- The tilting head of a robot's wrist carries the turning tool flange. Datum: the wrist centre; the flange axis points forward, the tilt axis sideways.
- Tilt bearing: inner ring of 55 mm bore, face 62 mm to the side, eight M5 x 30 screws on a 65 mm circle; 20.5 mm of each is taken up. A 55 mm sleeve enters the head there, up to 47 mm from the centre, and a bevel pinion 50 mm across reaches on to 38.5 mm.
- A seal track, 74 mm bore and 10 mm long, sits behind that face. The wrist's cheek begins 53 mm from the centre.
- Flange bearing: 96 mm outside, back face 52 mm ahead. A front plate with twelve M3 screws clamps it.
- Inside, a bevel wheel 91 mm across turns from 22 to 52 mm ahead.
- A 62 x 70 x 5 seal sits 11 to 16 mm ahead, round a 62 mm tube, which ends 9 mm ahead and must stay open behind.
- Loads: 16 kg, 113 N m peak about the tilt axis.
- Grease-filled; 400 a year.

The head is a box round a bevel gear, open in front, behind and at one side. Sand casting A356 round one core forms it; two set-ups on the mill then cut the seats.

The section is eight-sided, about 102 mm across. At the sides only some 3 mm remain outside the 96 mm bearing seat, so the M3 threads stand in threes in the four corners. The gear room is 92 mm wide, 0.5 mm clear of the bevel wheel. The front face ends at 54.7 mm, and the seat is 2.7 mm deep: enough to centre the bearing, which stands proud to be clamped.

At the side a 74 mm spigot carries the seal track, and a 55 mm bore takes the sleeve. Behind the spigot the face is milled to 51.5 mm, 1.5 mm clear of the cheek. Eight M5 screws hold 8 x 9 kN x 0.12 x 32.5 mm = 280 N m by friction, against 113.

Two M6 holes, above and below, let grease in and air out.

CAD program (CadQuery, mm):

```python
"""Head."""

import math
import cadquery as cq

WRIST_BORE = 57
STOCK = 2.5
LEAD = 0.5
NIP = 0.3  # a clamping piece stands so far off its housing, and bears on the bearing's ring alone


def polar(radius, angle):
    return radius * math.cos(math.radians(angle)), radius * math.sin(math.radians(angle))


def outline(work, corners):
    """Draws a closed wire through corners (u, v) or (u, v, radius)."""
    spots = [cq.Vector(c[0], c[1]) for c in corners]
    for k, (here, corner) in enumerate(zip(spots, corners)):
        radius = corner[2] if len(corner) > 2 else 0
        start = here
        if radius:
            back, ahead = (spots[k - 1] - here).normalized(), (spots[(k + 1) % len(spots)] - here).normalized()
            half = back.getAngle(ahead) / 2
            run = radius / math.tan(half)
            middle = here + (back + ahead).normalized() * (radius / math.sin(half) - radius)
            start, end = here + back * run, here + ahead * run
        work = work.lineTo(start.x, start.y) if k else work.moveTo(start.x, start.y)
        if radius:
            work = work.threePointArc((middle.x, middle.y), (end.x, end.y))
    return work.close()


J5_BEARING_BORE = 55
J5_BEARING_AT = -62
J5_SEAL = (80, 92, 7)
HEAD_BACK = 8
HEAD_FACE = 55
HEAD_HALF = 51
HEAD_CORNER = 30
HEAD_PLAN = [(k * y, k * z, 14) for k in (1, -1) for y, z in ((HEAD_HALF, -HEAD_CORNER - 3), (HEAD_HALF, HEAD_CORNER + 3), (HEAD_CORNER + 3, HEAD_HALF), (-HEAD_CORNER - 3, HEAD_HALF))]
HEAD_ROOM_D = 92
J6_BEARING_D = 96
J6_TUBE_D = 62
J6_TAIL_SEAL = (62, 70, 5)
HEAD_ROOM_FLOOR, J6_BEARING_AT = 17, HEAD_FACE - 3  # the bearing centres the nose plate on the head
J5_TRACK = (74, 10)  # bore and length of the ring that the J5 seal runs on
HEAD_END = HEAD_FACE - NIP
NOSE_BOLTS = [polar(53, 45 + 90 * k + a) for k in range(4) for a in (-16, 0, 16)]
CROSS_TIP = -38.5
HEAD_PLUG = (26, -22)

# the casting's skin
plan = [*HEAD_PLAN[:1], (HEAD_HALF + 0.6, 0, 0), *HEAD_PLAN[1:5], (-HEAD_HALF - 0.6, 0, 0), *HEAD_PLAN[5:]]
head = outline(cq.Workplane("YZ", origin=(HEAD_BACK, 0, 0)), [(0.86 * y, 0.86 * z, r) for y, z, r in plan])
head = outline(head.workplane(offset=12), plan)
head = outline(head.workplane(offset=HEAD_END - HEAD_BACK + STOCK - 12), plan).loft(ruled=True)

plug_boss = cq.Workplane("XY", origin=(*HEAD_PLUG, 40)).circle(14).extrude(20, taper=10)
head = head.union(plug_boss).union(plug_boss.mirror("XY", (0, 0, 0)))

neck = outline(
    cq.Workplane("XY"),
    [
        (0, -29),
        (36, -29, 3),
        (48, -42, 4),
        (48, -50),
        (J5_SEAL[0] / 2 + STOCK, -50),
        (J5_SEAL[0] / 2 + STOCK, J5_BEARING_AT - STOCK),
        (0, J5_BEARING_AT - STOCK),
    ],
).revolve(360, (0, 0, 0), (0, 1, 0))
head = head.union(neck)

cheek = (
    cq.Workplane("XZ", origin=(0, -29, 0))
    .polyline([(0, -34), (30, -46), (30, 46), (0, 34)]).close()
    .workplane(offset=14)
    .polyline([(0, -47), (30, -50), (30, 50), (0, 47)]).close()
    .workplane(offset=6.5)
    .polyline([(0, -47), (30, -49), (30, 49), (0, 47)]).close()
    .loft(ruled=True)
)
head = head.union(cheek)

# the cored wrist bore
room = (
    cq.Workplane("XY")
    .polyline([
        (-60, 0),
        (-60, WRIST_BORE / 2),
        (HEAD_ROOM_FLOOR + STOCK, WRIST_BORE / 2 + 1),
        (HEAD_ROOM_FLOOR + STOCK, 0),
    ])
    .close()
    .revolve(360, (0, 0, 0), (1, 0, 0))
)
head = head.cut(room)

# J6: tube, tail seal, room, bearing seat and end face
seal_floor = HEAD_ROOM_FLOOR - J6_TAIL_SEAL[2] - 1
j6_bores = (
    cq.Workplane("XY")
    .polyline([
        (HEAD_BACK - 1, 0),
        (HEAD_BACK - 1, J6_TUBE_D / 2 + 1),
        (seal_floor, J6_TUBE_D / 2 + 1),
        (seal_floor, J6_TAIL_SEAL[1] / 2),
        (HEAD_ROOM_FLOOR - LEAD, J6_TAIL_SEAL[1] / 2),
        (HEAD_ROOM_FLOOR, J6_TAIL_SEAL[1] / 2 + LEAD),
        (HEAD_ROOM_FLOOR, HEAD_ROOM_D / 2),
        (J6_BEARING_AT, HEAD_ROOM_D / 2),
        (J6_BEARING_AT, J6_BEARING_D / 2),
        (HEAD_END - LEAD, J6_BEARING_D / 2),
        (HEAD_END, J6_BEARING_D / 2 + LEAD),
        (HEAD_END, 64),
        (HEAD_END + STOCK + 1, 64),
        (HEAD_END + STOCK + 1, 0),
    ])
    .close()
    .revolve(360, (0, 0, 0), (1, 0, 0))
)
head = head.cut(j6_bores)

# J5: bore, end face and the seat of the seal's track
j5_bores = (
    cq.Workplane("XY")
    .polyline([
        (0, CROSS_TIP + 1),
        (J5_BEARING_BORE / 2, CROSS_TIP + 1),
        (J5_BEARING_BORE / 2, J5_BEARING_AT + LEAD),
        (J5_BEARING_BORE / 2 + LEAD, J5_BEARING_AT),
        (J5_TRACK[0] / 2 - LEAD, J5_BEARING_AT),
        (J5_TRACK[0] / 2, J5_BEARING_AT + LEAD),
        (J5_TRACK[0] / 2, -HEAD_HALF - 0.5),
        (62, -HEAD_HALF - 0.5),
        (62, J5_BEARING_AT - STOCK - 1),
        (0, J5_BEARING_AT - STOCK - 1),
    ])
    .close()
    .revolve(360, (0, 0, 0), (0, 1, 0))
)
head = head.cut(j5_bores)

# tapped holes: (diameter, depth) of the thread, then of its drill
for d, depth in ((3, 7.95), (2.5, 9.25)):
    head = head.cut(cq.Workplane("YZ", origin=(HEAD_END, 0, 0)).pushPoints(NOSE_BOLTS).circle(d / 2).extrude(-depth))
for d, depth in ((5, 10.7), (4.2, 12.6)):
    head = head.cut(cq.Workplane("XZ", origin=(0, J5_BEARING_AT, 0)).polarArray(65 / 2, 22.5, 360, 8).circle(d / 2).extrude(-depth))

plug_hole = cq.Workplane("XY", origin=(*HEAD_PLUG, 60 - 22)).circle(6 / 2).extrude(22)
head = head.cut(plug_hole).cut(plug_hole.mirror("XY", (0, 0, 0)))

result = head
```
